The front edge of a car's instrument deck hangs on this cross member. It joins two sloping steel tubes of 22 mm diameter. From the member's middle, their axes pass 119.6 mm to the left and right, and from there each runs 0.86 rearward, 0.49 up and 0.15 inward per unit of length. Two steel tabs for the deck sit on its rear side, 76 mm from the middle, and bring 40 N each on rough ground. When someone leans on the structure, the sloping tubes squeeze it with about 160 N. Ten are made a year, for use outdoors.

Strength hardly matters here. The tabs bend the tube with 40 N x 44 mm = 1.8 N m, which is 8 MPa in a 16 x 1.5 mm section, and the squeeze adds only about 2 MPa. What decides is the welding. A wall of 1.5 mm takes a MIG seam from tabs and neighbours without burning through easily, and a 16 mm tube lands wholly on the side of a 22 mm one. S355 tube suits the steel neighbours.

The sloping tubes cross it at 81 degrees, so a square notch would leave a wedge-shaped gap. Each end is notched with a 22 mm cutter along its neighbour's true direction. The two notches mirror each other, and turned end for end the piece still fits.

CAD program (CadQuery, mm):

```python
"""Front deck tube.

The solid's origin is not the member's middle but the point where its axis meets that of the right sloping tube.
From there x runs to the left one, y points rearward and up as the sloping tubes do, and z forward and up.
"""

from math import hypot
import cadquery as cq

POST, STAY = (22, 1.5), (16, 1.5)  # tube: diameter, wall
LUG_T = 4.76
FRAME_X = 150
TOP_Z = 465
CAGE_X, CAGE_Z = 72, 710
CAGE_Y = (62, 268, 540, 975)  # rear foot, the two bends, front foot
DECK_Z = 563

FRONT_SLOPE = cq.Vector(CAGE_X - FRAME_X, CAGE_Y[2] - CAGE_Y[3], CAGE_Z - TOP_Z)
DECK_CROSS_Z = DECK_Z - LUG_T / 2

node_x = FRAME_X + FRONT_SLOPE.x * (DECK_CROSS_Z - TOP_Z) / FRONT_SLOPE.z
length = 2 * node_x
inward, along = -FRONT_SLOPE.x, hypot(FRONT_SLOPE.y, FRONT_SLOPE.z)  # the sloping tube's run in x and y

d, wall = STAY
result = cq.Workplane("YZ").circle(d / 2).circle(d / 2 - wall).extrude(length)

# the ends are notched to the sloping tubes
for x, way in ((0, (inward, along, 0)), (length, (-inward, along, 0))):
    notch = (
        cq.Workplane(cq.Plane(origin=(x, 0, 0), xDir=(0, 0, 1), normal=way))
        .circle(POST[0] / 2)
        .extrude(2 * POST[0], both=True)
    )
    result = result.cut(notch)
```
